We need the middle body of an enclosed 2.9 kW servo motor, 6,000 a year. It is 120 mm long; the datum is its front end, on the axis.

- Stator: a steel ring, 160.18 mm across when free and 75 mm long, starting at 17.5 mm. It must stay tight at 100 °C against 45 N m.
- End covers: spigots of 161 mm, 6 mm long, with O-rings. Each is held by four M10 screws that enter up to 21 mm at (78.5, 45.5) and its quarter turns.
- Mounting bolts: 26 mm spot faces on a 200 mm circle at 45° must stay free.
- Connector side (+y): a gasketed pedestal, 52 mm wide, from 59.5 to 118.5 mm, on a plane 88 mm from the axis. Four M3 screws on a 31.75 mm square centred at 94.5 mm; leads pass at 108 mm; an M4 earth screw at 68 mm, 15 mm aside toward +x.
- Rear end: a 4 mm pin at (25, 81.5).

It sheds over 110 W without a fan, inside a 180 mm square, under coolant spray.

Every outside feature can run the full length, so I extrude 6063 and saw it. The profile repeats each quarter turn: a shell of 86 mm radius, 1 mm clear of the spot faces, 2 mm fins with tips at 89 mm, and one solid boss per side for the M10 screws. On the connector side a flat, 55 mm wide between its edge fins, replaces the middle fins and seats the gasket.

The bore is 159.91 mm, 0.27 mm under the stator, and is shrunk on hot. At 100 °C aluminium outgrows the steel by about 0.14 mm, so nominally half the grip stays. A step of 79.2 mm radius, which ends at 17.3 mm, stops the stack.

The shell is about 6 mm thick at the bore and 5.5 mm at the registers. Each boss is drilled through and tapped M10 for 24 mm from both ends. A chamfer at each mouth leads the O-ring in. An 18 x 7 mm slot passes the leads, and the M3 and M4 holes are blind, so they do not open into the bore.

CAD program (CadQuery, mm):

```python
"""Housing."""

import math
import cadquery as cq

HOUSING_Z, HOUSING_L = 20.5, 120
SHELL_R = 86
FIN_TIP, FIN_T, FIN_ROOT = 89, 2, 1.5
FIN_PLACES = (0, 6.5, 13.5, 21, 28.5, 36.5, 44.5)
SIDE_HALF, EDGE_FIN_T = 54, 3  # half the width of a finned side; its last fin
LAND = 88  # the grooved band over each screw boss, and the flat under the pedestal
BOSS_FROM, FLAT_HALF = FIN_PLACES[5], FIN_PLACES[4]
GROOVE_PITCH, GROOVE_DEPTH = 1.5, 0.4
TIE_AT = (78.5, 45.5)
TIE_D = 10
TIE_THREAD = 24
REGISTER_R, REGISTER_L = 80.5, 6  # flange and bracket centre in the housing
PIN_D, PIN_L, PIN_OUT, PIN_AT = 4, 10, 2.5, (25, 81.5)  # the pin that clocks the rear bracket
LEAD_SLOT, LEAD_SLOT_R, LEAD_Z = (18, 7), 3, 128.5
STACK_Z = 38
RING_FREE_D, SHRINK_FIT = 160.18, 0.27
HOUSING_BORE_R = (RING_FREE_D - SHRINK_FIT) / 2
STOP_R, STOP_Z = 79.2, STACK_Z - 0.2  # the step in the housing on which the stack stops
POWER = dict(flange=41.3, holes=31.75, thread=34.9, shell=31.7, opening=33, gasket=42.3)  # MS3102A22-22P
POWER_Z = 115
EARTH_Z = 88.5
EARTH_X = 15
PITCH = {3: 0.5, 4: 0.7, 10: 1.5}
THREAD = dict(pedestal=6.3, earth=6.4, keeper=12, cover=9, post=7.5, stub=12)  # tapped depths


def polar(radius, angle):
    return radius * math.cos(math.radians(angle)), radius * math.sin(math.radians(angle))


def square_of(spacing):
    return [(x * spacing / 2, y * spacing / 2) for x, y in ((1, 1), (-1, 1), (-1, -1), (1, -1))]


def lean(height, angle):
    return height * math.tan(math.radians(angle))


def pos(x, y):
    return cq.Location((x, y, 0))


def turn(angle):
    return cq.Location((0, 0, 0), (0, 0, 1), angle)


TIES = [polar(math.hypot(*TIE_AT), math.degrees(math.atan2(TIE_AT[1], TIE_AT[0])) + 90 * k) for k in range(4)]
QUARTERS = [turn(90 * k) for k in range(4)]


def revolved(*points):
    """A closed outline of (radius, z), revolved about z."""
    return cq.Workplane("XZ").polyline(points).close().revolve(360, (0, 0, 0), (0, 1, 0))


def tapped_hole(d, depth):
    """A blind tapped hole, from z = 0 down: the thread, and the core hole beyond it."""
    core, deep = (d - PITCH[d]) / 2, depth + 2 * PITCH[d]
    return revolved((0, 0), (d / 2, 0), (d / 2, -depth), (core, -depth), (core, -deep), (0, -deep - lean(core, 20)))


def housing_section():
    """The extruded section without its bore: shell, fins, screw bosses, the flat and the fine grooves."""
    fins = [side * y for y in FIN_PLACES for side in (1, -1) if y or side > 0]
    fin_places = [
        quarter * pos(FIN_TIP - 15, y)
        for k, quarter in enumerate(QUARTERS)
        for y in fins
        if k != 1 or abs(y) >= FLAT_HALF
    ]
    edge_places = [
        quarter * pos(FIN_TIP - 15, side * (SIDE_HALF - EDGE_FIN_T / 2)) for quarter in QUARTERS for side in (1, -1)
    ]
    boss = SIDE_HALF - EDGE_FIN_T / 2 - BOSS_FROM
    boss_places = [quarter * pos(LAND - 15, BOSS_FROM + boss / 2) for quarter in QUARTERS]
    body = (
        cq.Workplane("XY")
        .circle(SHELL_R)
        .extrude(HOUSING_L)
        .pushPoints(fin_places)
        .slot2D(30, FIN_T)
        .extrude(HOUSING_L)
        .pushPoints(edge_places)
        .slot2D(30, EDGE_FIN_T)
        .extrude(HOUSING_L)
        .pushPoints(boss_places)
        .rect(30, boss)
        .extrude(HOUSING_L)
        .pushPoints([(0, LAND - 10)])
        .rect(2 * FLAT_HALF, 20)
        .extrude(HOUSING_L)
        .edges("|Z")
        .filter(lambda e: abs(math.hypot(e.Center().x, e.Center().y) - SHELL_R) < 0.001)
        .fillet(FIN_ROOT)
    )
    grooves = [pos(FIN_TIP - 2.5 - GROOVE_PITCH * k, side * SIDE_HALF) for k in range(12) for side in (1, -1)]
    grooves += [pos(LAND, rib + 2.5 + GROOVE_PITCH * k) for rib in FIN_PLACES[-2:] for k in range(3)]
    grooves += [turn(45 + k) * pos(SHELL_R, 0) for k in range(-4, 5)]
    groove_cuts = (
        cq.Workplane("XY")
        .pushPoints([quarter * groove for quarter in QUARTERS for groove in grooves])
        .polygon(4, 2 * GROOVE_DEPTH)
        .extrude(HOUSING_L)
    )
    return body.cut(groove_cuts)


HOUSING_MOUTH = [(REGISTER_R + 0.6, 0), (REGISTER_R, 1.2), (REGISTER_R, REGISTER_L + 0.5), (HOUSING_BORE_R, REGISTER_L + 2)]
HOUSING_STOP = [(STOP_R, REGISTER_L + 1.8), (STOP_R, STOP_Z - HOUSING_Z - 0.8), (HOUSING_BORE_R, STOP_Z - HOUSING_Z)]
ON_FLAT = cq.Plane(origin=(0, LAND, -HOUSING_Z), xDir=(-1, 0, 0), normal=(0, 1, 0))  # its y, like every _Z above, counts from the motor's mounting face, 20.5 in front of this part's z = 0


def on_flat(tool, points):
    """Copies of a tool, set on the flat at the given points."""
    return cq.Workplane(ON_FLAT).pushPoints(points).eachpoint(lambda loc: tool.val().moved(loc), True)


far_mouth = [(r, HOUSING_L - z) for r, z in reversed(HOUSING_MOUTH)]
bore = revolved((0, 0), *HOUSING_MOUTH[:-1], *HOUSING_STOP, *far_mouth, (0, HOUSING_L))

tie_cores = cq.Workplane("XY").pushPoints(TIES).circle((TIE_D - PITCH[TIE_D]) / 2).extrude(HOUSING_L)
tie_threads = cq.Workplane("XY").pushPoints(TIES).circle(TIE_D / 2).extrude(TIE_THREAD)

lead_slot = (
    cq.Workplane(ON_FLAT)
    .center(0, LEAD_Z)
    .rect(*LEAD_SLOT)
    .extrude(-12)
    .edges("|Y")
    .fillet(LEAD_SLOT_R)
)
pedestal_holes = on_flat(
    tapped_hole(3, THREAD["pedestal"]), [(x, POWER_Z + y) for x, y in square_of(POWER["holes"])]
)
earth_hole = on_flat(tapped_hole(4, THREAD["earth"]), [(-EARTH_X, EARTH_Z)])
pin_hole = cq.Workplane("XY", origin=(*PIN_AT, HOUSING_L)).circle(PIN_D / 2).extrude(-(PIN_L - PIN_OUT))

housing = (
    housing_section()
    .cut(bore)
    .cut(tie_cores)
    .cut(tie_threads)
    .cut(tie_threads.translate((0, 0, HOUSING_L - TIE_THREAD)))
    .cut(lead_slot)
    .cut(pedestal_holes)
    .cut(earth_hole)
    .cut(pin_hole)
)

result = housing
```
